- Carries a small guided air cylinder that presses a sack down in a robot's gripper.
- Datum: the middle of the 8 mm slot in the side of a horizontal aluminium beam, 40 mm high. M8 slot nuts fit anywhere along it.
- The cylinder's body is 84 wide, 42 deep and 112 high, its top 28 below the datum. Four M6 threads in its back lie 28 apart across; the rows are 66 and 114 below the datum.
- The fitter must be able to shift it at least 25 mm in height for other sacks.
- On the same beam face a block begins 44 mm to one side of the centre and reaches 19 below the datum.
- Over the body lies the air cylinder of the gripper's jaw, which leaves 5 mm free above the body's top.
- The pad under the cylinder reaches back beneath the hanger. Drawn up, its top is 152 below the datum; it shifts with the body.
- Two air hoses, each 110 long, run from the cylinder's front to fixed valve ports 90 further forward and 45 higher.
- Load: 295 N upward, 21 mm in front of the hanger's face.
- 2,400 a year; light parts are wanted at the arm's end.

A flat plate between beam and cylinder is enough, since both have flat faces. It is laser cut from 6 mm aluminium 6061-T6 and tumbled; there is no bend and no thread.

- **Top:** 52 mm wide, which passes the block with 18 mm to spare. Two 9 mm holes, 24 apart, take the M8 screws and keep the plate from turning.
- **Below:** it widens to 84 mm, the cylinder's width.
- **Height setting:** two slots, 84 x 6.6 mm and 28 apart, each take two of the M6 screws. With the rows 48 mm apart the screws can move 29 mm, 7.7 up and 21.7 down. The slots lie this low because the jaw's cylinder stops the body after 5 mm up: that leaves 5 + 21.7 = 26.7 mm to use, where slots 11 mm higher would leave only some 16, 9 short of the 25. The plate's lower edge is 145 below the datum, 6 below the slots, and with the body right up the pad still clears it by 2 mm. The two air hoses of 110 mm are too short for the lowest setting: their ends then lie 90 mm apart level and 45 + 21.7 = 66.7 mm in height, which is 112 mm in a straight line and some 121 in an easy bend. The gripper's designer is asked to make them 125 mm.
- **Strength:** the push acts 24 mm from the plate's middle, so 295 x 24 = 7.1 N m. The plate is weakest across the two 9 mm holes, where 52 - 18 = 34 mm of width is left, which gives about 35 MPa; 6061-T6 yields at some 240.

CAD program (build123d, mm):

```python
"""Presser hanger."""

import math
from build123d import *

PITCH = {3: 0.5, 4: 0.7, 5: 0.8, 6: 1, 8: 1.25, 10: 1.5, 12: 1.75, 16: 2, 20: 2.5, 24: 3, 36: 2}
TAP_RUNOUT = 4  # pitches of drilled hole under a blind thread
COUNTERSINK = 18.4


def polar(radius, angle):
    return radius * math.cos(math.radians(angle)), radius * math.sin(math.radians(angle))


def four(x, y, about=(0, 0)):
    return [(about[0] + i * x, about[1] + j * y) for i, j in ((1, 1), (-1, 1), (-1, -1), (1, -1))]


def both(half):
    """Places or corners with their images across the X axis."""
    return [*half, *((x, -y, *rest) for x, y, *rest in reversed(half) if y)]


HANGER, HANGER_SCREWS, PRESSER_SCREWS = 6, [(-12, 0), (12, 0)], four(14, 24, (0, -90))
HANGER_OUTLINE = [(y, x, r) for x, y, r in both([(18, 26, 3), (-36, 26, 3), (-66, 42, 3), (-145, 42, 3)])]


def outline(corners):
    """A face through corners (x, y) or (x, y, radius)."""
    with BuildSketch(mode=Mode.PRIVATE) as sketch:
        points = [c[:2] for c in corners]
        turn = sum(a[0] * b[1] - a[1] * b[0] for a, b in zip(points, points[1:] + points[:1]))
        Polygon(*(points if turn > 0 else points[::-1]), align=None)
        for x, y, radius in (c for c in corners if len(c) > 2 and c[2]):
            fillet(sketch.vertices().sort_by_distance((x, y, 0))[0], radius)
    return sketch.face()


def belt(circles):
    """The face inside a belt that runs anticlockwise round the circles."""
    spans = []
    for (x0, y0, r0), (x1, y1, r1) in zip(circles, circles[1:] + circles[:1]):
        out = math.degrees(math.atan2(y1 - y0, x1 - x0) - math.acos((r0 - r1) / math.hypot(x1 - x0, y1 - y0)))
        spans.append((Vector(x0, y0) + Vector(polar(r0, out)), Vector(x1, y1) + Vector(polar(r1, out))))
    with BuildSketch(mode=Mode.PRIVATE) as sketch:
        with BuildLine():
            for (a, b), (c, _) in zip(spans, spans[1:] + spans[:1]):
                Line(a, b)
                TangentArc(b, c, tangent=b - a)
        make_face()
    return sketch.face()


def slot(at, size, angle=0):
    reach = polar((size[0] - size[1]) / 2, angle)
    return belt([(at[0] + way * reach[0], at[1] + way * reach[1], size[1] / 2) for way in (-1, 1)])


def drill(rows):
    """Cuts rows of holes: plane, places, diameter, depth, kind. A blind thread stands on its tapping hole."""
    for plane, spots, d, depth, kind in rows:
        core = (d - PITCH[d]) / 2 if kind == "tap" else d / 2
        floor = depth + TAP_RUNOUT * PITCH[d] if kind == "tap" else depth
        point = core / math.tan(math.radians(59)) if kind in ("tap", "blind", "ream blind") and d < 26 else 0
        mouth = [(COUNTERSINK / 2, 0), (d / 2, (d - COUNTERSINK) / 2)] if kind == "countersunk" else [(d / 2, 0)]
        corners = [(0, 0), *mouth, (d / 2, -depth), *([(core, -depth), (core, -floor)] if kind == "tap" else []), (0, -floor - point)]
        tool = Solid.revolve(Plane.XZ * outline(corners), 360, Axis.Z)
        with Locations(*(plane * Pos(x, y) for x, y in spots)):
            add(tool, mode=Mode.SUBTRACT)


def plate(face, thick, cut=(), rows=(), z=0):
    """A flat piece; cut lists the (diameter, places) of holes that are cut with its outline."""
    with BuildPart() as piece:
        with BuildSketch(Plane.XY.offset(z)):
            add(face)
            for d, spots in cut:
                with Locations(*spots):
                    Circle(d / 2, mode=Mode.SUBTRACT)
        extrude(amount=thick)
        drill(rows)
    return piece.part


slots = [slot((x, -97), (84, 6.6), 90) for x, _ in PRESSER_SCREWS[:2]]  # mostly for shifting down: the jaw's cylinder stops the body after 5 up

result = plate(outline(HANGER_OUTLINE) - slots, HANGER, [(9, HANGER_SCREWS)])
```
